Small gear for angle sensors, three per vehicle, one vehicle. All three are to be identical.

The first turns a steering encoder. It walks round a fixed gear of 80 teeth, module 1, 20 degree pressure angle, at 60 mm between centres. Measured from the encoder's case, the fixed gear's teeth lie from 10.5 to 16.5 mm, and a plate closes the space above 16.5 mm. The other two mesh with each other at 40 mm between centres, joining a mast motor to a potentiometer.

Every shaft is 6.35 mm in diameter with a flat 2.7 mm from its axis. The encoder's shaft stands 15 mm out of its case, with the flat starting 1 mm up. The only load is a sensor's drag, but lost motion shows up directly as an angle error. The gears run open in dry dust, without regular oiling.

Both centre distances give the same answer: 40 teeth at module 1. I hob it from a turned brass C360 blank. Brass cuts cleanly and runs dry at this load.

The teeth are 6 mm wide and sit on a hub 16 mm in diameter and 8 mm high. With the hub 1.5 mm above the encoder's case, the gear ends at 15.5 mm, 1 mm under the plate, and 5 mm of tooth width engages the fixed gear.

The bore is reamed to 6.35 mm. An M3 thread through the side of the hub, 4 mm up, takes a set screw that bears on the shaft's flat, so the gear cannot creep round. I thin the teeth by only 0.1 mm, since the sensors would read any more backlash as an angle error.

CAD program (build123d, mm):

```python
"""Pinion. z = 0 is the free end of the hub, 1.5 mm above the encoder's case; the teeth are at the top."""

from math import acos, cos, degrees, pi, radians, sin, tan
from build123d import *

X = Vector(1, 0, 0)
Z = Vector(0, 0, 1)
UNDER = (Align.CENTER, Align.CENTER, Align.MAX)


def polar(r, angle):
    return r * cos(radians(angle)), r * sin(radians(angle))


LEAD_IN = 0.5
SENSOR_SHAFT = 6.35
PINION_TEETH = 40
GEAR_T = 6
PINION_HUB = 8


def outline(points, plane=Plane.XY, r=0):
    """A polygon on a plane, its corners rounded by r."""
    turn = sum(a[0] * b[1] - a[1] * b[0] for a, b in zip(points, points[1:] + points[:1]))
    with BuildSketch(plane) as sketch:
        Polygon(*(points if turn > 0 else points[::-1]), align=None)
        if r:
            fillet(sketch.vertices(), r)
    return sketch.sketch


def half_section(*points):
    """The half section (diameter, z) of a round piece; a third number chamfers that corner."""
    flat, drawn = [Vector(p[0] / 2, p[1]) for p in points], []
    for k, (p, v) in enumerate(zip(points, flat)):
        drawn += [v + (flat[n % len(flat)] - v).normalized() * p[2] for n in (k - 1, k + 1)] if len(p) > 2 else [v]
    return outline([(v.X, v.Y) for v in drawn], Plane.XZ)


def involute_gear(module, teeth, backlash, plane=Plane.XY, shift=0):
    """The outline of a 20 degree involute gear, with a tooth on +x; shift moves the teeth outward, their tips by half a module at most."""
    pitch_r, pressure = module * teeth / 2, radians(20)
    base_r, root_r, tip_r = pitch_r * cos(pressure), pitch_r + shift - 1.25 * module, pitch_r + module + min(shift, module / 2)

    def half_tooth(r):
        roll = acos(min(base_r / r, 1))
        return degrees(pi / (2 * teeth) + (shift * tan(pressure) - backlash / 2) / pitch_r + tan(pressure) - pressure - tan(roll) + roll)

    edges = []
    for k in range(teeth):
        at = 360 * k / teeth
        rise, fall = ([polar(r, at + way * half_tooth(r)) for r in (root_r, (root_r + tip_r) / 2 - module / 8, tip_r)] for way in (-1, 1))
        following = polar(root_r, at + 360 / teeth - half_tooth(root_r))
        edges += [Edge.make_three_point_arc(*rise), Edge.make_line(rise[2], fall[2]), Edge.make_three_point_arc(*fall[::-1]), Edge.make_line(fall[0], following)]
    return plane * Face(Wire(edges))


def holes(d, depth, out, mouths):
    """Plain holes that go in at the mouths of a face which looks along out."""
    with Locations(*[Plane(p, z_dir=out).location for p in mouths]):
        Cylinder(d / 2, depth, align=UNDER, mode=Mode.SUBTRACT)


with BuildPart() as pinion:
    extrude(involute_gear(1, PINION_TEETH, 0.1, plane=Plane.XY.offset(PINION_HUB)), GEAR_T, dir=Z)
    revolve(half_section((0, 0), (16, 0, LEAD_IN), (16, PINION_HUB), (0, PINION_HUB)), Axis.Z)
    holes(SENSOR_SHAFT, PINION_HUB + GEAR_T, -Z, [(0, 0, 0)])
    holes(3, 8, X, [(8, 0, PINION_HUB / 2)])

result = pinion.part
```
